Dust and splashes must stay out of a cabinet's mains bay (IP54), and this seal does it between the door's flat inner face and a raised rim on the frame. The rim is 20 mm wide over its rounded edges and flat for the middle 13, its middle line measures 280 x 1732, and it lies 6 mm from the door when shut, or 6.2 when the latches use up their play. The squeeze should stay between 25 and 40%, the latches' nuts reach to 119 mm from the door's middle line, and the door is opened for service for many years in oily air.

A closed ring of sponge strip, glued to the door, seals on the rim's flat front. At 9 mm free thickness it is squeezed by 3 / 9 = 33%, and by 31% with the latches' play. Strip of 8 mm would fall to 22.5% there, below the limit. The sponge must be closed-cell nitrile or chloroprene rubber, because EPDM swells in oil.

The strip is 14 wide, so it covers the rim's flat of 13 and reaches 0.5 over the bend on either side. If the door hangs 3 mm off in any direction, 10.5 of the strip's width still lies on the flat. Its inner edge is 133 mm from the middle, clear of the latch nuts.

The strip is cut to length and laid round the corners on a middle radius of 14, so there is only one joint instead of four. The ends are butted and glued at the middle of the bottom edge, where the least water runs over them. A frame cut from sheet would waste nearly all of it.

CAD program (CadQuery, mm):

```python
"""Infeed door gasket."""

import math
import cadquery as cq

BAY_WIDTH = 350
FRAME_H = 1796
INSET = 3  # of a frame from the edge of its bay
LAND = 22
RIM_H = 10
POST_W = 42
RIM_MID = (LAND + POST_W) / 2
GASKET_W = 14
SQUEEZE, BUTT = 0.25, 0.1  # of a gasket, at least; glue line between its ends
DOOR_T = 2
DOOR_FACE = 18
LATCH_PLAY = 0.2


def half(width):
    return width / 2 - INSET


def gasket(w, h, gap, band=GASKET_W, play=0):
    """Sponge strip laid round a middle line of w x h and butted, at its free thickness: the gap that it seals squeezes it."""
    t = 2 * math.ceil(gap / (1 - SQUEEZE) / 2) + math.ceil(play)
    opening = cq.Workplane("XY").rect(w - band, h - band).extrude(t).edges("|Z").fillet(0.5 * band)
    butt = cq.Workplane("XY").center(0, -h / 2).rect(BUTT, h).extrude(t)
    return (
        cq.Workplane("XY")
        .rect(w + band, h + band)
        .extrude(t)
        .edges("|Z")
        .fillet(1.5 * band)
        .cut(opening)
        .cut(butt)
    )


RIM_HEIGHT, BAY_RIM_WIDTH = (size - 2 * RIM_MID for size in (FRAME_H, 2 * half(BAY_WIDTH)))
DOOR_SEAL_GAP = DOOR_FACE - RIM_H - DOOR_T

result = gasket(w=BAY_RIM_WIDTH, h=RIM_HEIGHT, gap=DOOR_SEAL_GAP, play=LATCH_PLAY)
```
